- Takes a turbocharger rotor's endwise push at the compressor end and carries a seal ring.
- Datum: the shaft's shoulder, Ø8.2, with a 0.5 mm root radius. The shaft beyond it is Ø4.99. The compressor wheel's back lies at 9.5 mm.
- A bronze bearing sleeve, Ø16.9, ends just short of the datum and presses on this piece through oil with up to 200 N.
- The housing has an oil chamber up to 4 mm from the datum, then a plain Ø17 bore to 7.5 mm. A split ring, 1.5 mm wide and 0.9 mm thick, stands still in that bore; the rotor floats about 0.08 mm.
- A nut clamps the stack with about 5,000 N.
- Speed is 145,000 rpm, in hot engine oil; 20,000 a year.

One face runs on a thin oil film and both faces clamp the rotor, so they must be hard, flat and parallel. I turn the collar from bearing steel 100Cr6, harden it, and grind the bore and both faces. Faces out of parallel would bend the slender shaft when the nut is tightened.

It is 16.7 mm across, which clears the housing bore by 0.15 mm all round. Two grooves, each 1.6 mm wide, follow from the neighbours. The first starts 2 mm from the thrust face, inside the oil chamber, and throws oil off. The second starts at 5 mm, inside the plain bore, and takes the ring with 0.1 mm of side play, a little more than the 0.08 mm of float.

The shaft's shoulder bears on the collar between 6 and 8.2 mm diameter, so 5,000 N gives about 200 MPa there, which hardened steel stands. A 0.5 mm chamfer in the bore clears the shaft's root radius, so the collar seats on its face.

The part in FreeCAD (millimetres):

```python
"""Thrust collar."""

import FreeCAD as App
import Part
from FreeCAD import Vector

SMALL_EDGE = 0.25
HUB_D, COLLAR_H, GROOVE_D, GROOVE_W, SEAL_AT, SLINGER_D, SLINGER_AT = 16.7, 9.5, 14.6, 1.6, 5, 13, 2
COLLAR_GROOVES = [(SEAL_AT, GROOVE_D), (SLINGER_AT, SLINGER_D)]  # height from the thrust face, root
STEM = 5
STEM_ROOT_R = 0.5

collar = Part.makeCylinder(HUB_D / 2, COLLAR_H)
rims = [e for e in collar.Edges if isinstance(e.Curve, Part.Circle)]
collar = collar.makeChamfer(SMALL_EDGE, rims)
collar = collar.cut(Part.makeCylinder(STEM / 2, COLLAR_H))
collar = collar.cut(Part.makeCone(STEM / 2 + STEM_ROOT_R, STEM / 2, STEM_ROOT_R))

for z, root in COLLAR_GROOVES:
    base = Vector(0, 0, z)
    groove = Part.makeCylinder(HUB_D, GROOVE_W, base).cut(
        Part.makeCylinder(root / 2, GROOVE_W, base)
    )
    collar = collar.cut(groove)

result = collar
Part.show(result)
```
